Light must not enter a dark instrument through the slot in which its lift arm travels. The arm's drive stands behind the wall and needs an enclosure. Datum: x from the slot's middle, y back from the wall's rear face, z up from the bench (mm).

- Slot 30 wide, z 273 to 464.
- The arm, 24 wide, sticks out to y 34 and travels the slot's whole length.
- The lead screw stands at y 22 and ends at z 470.
- A flat motor mount lies under it all: top at z 260, 44 wide, reaching y 43, with four screw heads 3 high inside x ±19.
- Threads M3 in the wall at (-27, 340) and (27, 390).
- A housing begins at y 52.
- The whole unit is tilted by 90 degrees for service. Otherwise no load.
- 150 a year.

A deep, narrow box with one open side and an open bottom is awkward to fold light-tight, but prints in one piece from nylon powder, dyed black. PA12 with 2 mm walls is stiff enough, as nothing bears on it.

Outside it is 44 wide and 43 deep, the same as the motor mount, on which it stands at z 260. The mount thus closes the bottom, and there is no floor to make. Inside, the arm has 8 mm each side and 7 mm behind, and the roof is 4 mm above the end of the lead screw. The housing behind stays 9 mm away.

Two ears, 12 mm square and 2 mm thick, lie against the wall at the given threads, one on each side and at different heights. Their 3.5 mm holes leave play to set the hood down on the mount before tightening.

The hood's edges only butt against the wall and the mount, and a printed edge 216 mm long can be some 0.6 mm out of true (0.3%), which would let light in. So once the screws are tight, opaque black tape 19 mm wide closes these seams all round, ears included. Above the roof only 4 mm of the wall is left, so there the tape is folded 4 mm from its edge and the other 15 mm lie on the roof.

The part in CadQuery (millimetres):

```python
"""Stage hood. Keeps light out of the stage's slot. Black tape closes its seams once it is screwed on.

The slot's middle is at x = BAR_X (304), the wall's rear face at y = REAR_Y (186); z is up from the bench.
"""

import cadquery as cq

PLATE_T = 6
WALL_Y = 180
REAR_Y = WALL_Y + PLATE_T
AXIS_X = 290
POST_X = 14
BAR_X = AXIS_X + POST_X
LIFT_Y = 208
LIFT_MOTOR_Z = 250
HOOD_Z, HOOD_SCREWS = (LIFT_MOTOR_Z + 10, 476), [(BAR_X - 27, 340), (BAR_X + 27, 390)]

(z0, z1), depth = HOOD_Z, LIFT_Y + 21 - REAR_Y

tabs = (
    cq.Workplane("XZ", origin=(0, REAR_Y, 0))
    .pushPoints(HOOD_SCREWS)
    .rect(12, 12)
    .extrude(-2)
    .edges("|Y")
    .fillet(2)
    .pushPoints(HOOD_SCREWS)
    .circle(3.5 / 2)
    .cutThruAll()
)
cavity = cq.Workplane(origin=(BAR_X - 20, REAR_Y, z0)).box(
    40, depth - 2, z1 - 2 - z0, centered=False
)
hood = (
    cq.Workplane(origin=(BAR_X - 22, REAR_Y, z0))
    .box(44, depth, z1 - z0, centered=False)
    .union(tabs)
    .cut(cavity)
)

result = hood
```
